The first gear of a right-angle gearmotor turns at 2,000 rpm in grease, with 1.78 N m rated and twice that at peak, both ways. It drives a 36-tooth ring at 6:1. The ring's teeth will be cut to suit yours: they lie flat, 4.8 mm below your axis, between 45 and 56 mm diameter, and the ring's axis is offset 11 mm to the left, seen from the motor with the ring below.

You mount in the motor shaft's nose, 17 mm outside, with a hole 8.5 mm across and 21 deep, chamfered 0.5 mm at its mouth, and a 2.5 mm cross hole 17 mm in. The ring's teeth lie 2.9 to 9 mm ahead of the nose, and 18 mm is free there. A seal for a 17 mm shaft slides on over you afterwards. We can hob, but not generate bevel teeth. 3,000 a year.

Since the ring is cut to suit, the pinion can be a plain helical cylinder, which any hobbing machine makes and which needs no setting along its axis.

Six teeth of module 1.25 at 43 degrees give a pitch diameter of 10.25 mm. They are right-handed, to suit the ring's offset to the left. A profile shift of 0.65 avoids undercut and thickens the roots. The tips measure 13.6 mm, so the seal passes over them. The teeth are 14 mm long and cover the ring's band. A short cone eases the toe, and the heel runs into the shank at 45 degrees with a 0.8 mm radius.

The shank is ground to 8.52 mm for a 0.02 mm press. At peak, 775 N × 6 mm plus 650 N × 5.1 mm is at most 8 N m where it enters the shaft, about 130 MPa. So 16MnCr5 is case-hardened on the teeth and into the shank, then superfinished. The pin hole lies two diameters in, clear of that bending.

The model, in build123d:

```python
"""Hypoid pinion. Z runs from its toe to its shank; the face of the motor shaft's nose lies at Z = 14."""

import math
from collections import namedtuple
from build123d import *

Gear = namedtuple("Gear", "module teeth helix shift addendum backlash start width")  # shift and addendum in modules; + is a right hand
CAST_R = 0.8
PINION_PRESS = 0.02
LEAD_IN = 0.5
HYPOID_PINION = Gear(module=1.25, teeth=6, helix=43, shift=0.65, addendum=1.35, backlash=0.06, start=0, width=14)
PINION_TOE = (11.5, 1.5)
HEEL_R = 0.8
SHANK_D, SHANK_LENGTH, PIN_D, PIN_AT = 8.5, 21, 2.5, 17  # the shank stands on the floor of its hole; the pin lies two diameters in, where it no longer bends


def slope(degrees):
    return math.tan(math.radians(degrees))


def polar(r, degrees):
    return r * math.cos(math.radians(degrees)), r * math.sin(math.radians(degrees))


def nearest(vertices, points):
    return [vertices.sort_by_distance((*p, 0))[0] for p in points]


def half_section(points, rounded=(), radius=CAST_R):
    """The sketch of a turned shape, from (r, z) points; rounded: which of them take the radius."""
    with BuildSketch(Plane.XZ) as section:
        with BuildLine():
            Polyline(*points, close=True)
        make_face()
        if rounded:
            fillet(nearest(section.vertices(), [points[k] for k in rounded]), radius)
    return section.sketch


def turned(points, rounded=()):
    with BuildPart() as part:
        revolve(half_section(points, rounded), Axis.Z)
    return part.part


def ring(bore, outside, start, end):
    return turned([(bore / 2, start), (outside / 2, start), (outside / 2, end), (bore / 2, end)])


def pitch_radius(gear):
    return gear.module * gear.teeth / 2 / math.cos(math.radians(gear.helix))


def tip_radius(gear):
    return pitch_radius(gear) + gear.addendum * gear.module


def root_radius(gear):
    return pitch_radius(gear) - (1.25 - gear.shift) * gear.module


def twist(gear):
    """Radians by which the teeth wind in a millimetre."""
    return slope(gear.helix) / pitch_radius(gear)


def half_tooth(gear, r):
    """Half the angle that an involute tooth of 20 degrees takes at a radius."""
    involute = lambda a: math.tan(a) - a
    pressure = math.atan(slope(20) / math.cos(math.radians(gear.helix)))
    base = pitch_radius(gear) * math.cos(pressure)
    at_pitch = (math.pi / 2 + 2 * gear.shift * slope(20) - gear.backlash / gear.module) / gear.teeth
    return at_pitch + involute(pressure) - involute(math.acos(min(base / r, 1)))


def toothed(gear):
    """A helical wheel; at its start, the middle of a tooth lies on +X."""
    root, tip = root_radius(gear), tip_radius(gear)
    radii = [root + (tip - root) * k / 5 for k in range(6)]
    pitch = 360 / gear.teeth
    rising, falling = ([polar(r, side * math.degrees(half_tooth(gear, r))) for r in radii] for side in (-1, 1))
    with BuildLine() as tooth:
        Spline(*rising)
        ThreePointArc(rising[-1], (tip, 0), falling[-1])
        Spline(*falling)
        ThreePointArc(falling[0], polar(root, pitch / 2), polar(root, pitch - math.degrees(half_tooth(gear, root))))
    section = Face(Wire([Pos(0, 0, gear.start) * Rot(0, 0, k * pitch) * e for k in range(gear.teeth) for e in tooth.edges()]))
    return Solid.extrude_linear_with_rotation(section, (0, 0, gear.start), (0, 0, gear.width), math.degrees(twist(gear) * gear.width))


def tooth_end(gear, d, z, length):
    """What the lathe takes off the teeth at their end z: a cone from the diameter d up to their tips."""
    tip = tip_radius(gear)
    return turned([(d / 2, z), (tip + 1, z), (tip + 1, z + length * (tip + 1 - d / 2) / (tip - d / 2))])


def pinion_blank():
    """The corners of its turned outline, from the toe to the shank's end."""
    tip, r, face, end = tip_radius(HYPOID_PINION), (SHANK_D + PINION_PRESS) / 2, HYPOID_PINION.width, HYPOID_PINION.width + SHANK_LENGTH
    return [(0, 0), (PINION_TOE[0] / 2, 0), (tip, PINION_TOE[1]), (tip, face - tip + r), (r, face), (r, end - LEAD_IN), (r - LEAD_IN, end), (0, end)]


_, _, _, (tip, heel), (r, face), lead, (end_r, end), _ = pinion_blank()
with BuildPart() as pinion:
    add([toothed(HYPOID_PINION), ring(0, SHANK_D + 0.2, 1, end)])
    add(tooth_end(HYPOID_PINION, PINION_TOE[0], 0, PINION_TOE[1]), mode=Mode.SUBTRACT)
    revolve(half_section([(tip + 1, heel - 1), (r, face), lead, (end_r, end), (tip + 1, end)], (1,), HEEL_R), Axis.Z, mode=Mode.SUBTRACT)
    with Locations(Plane.YZ.shift_origin((0, 0, face + PIN_AT))):
        Hole(PIN_D / 2)

result = pinion.part
```
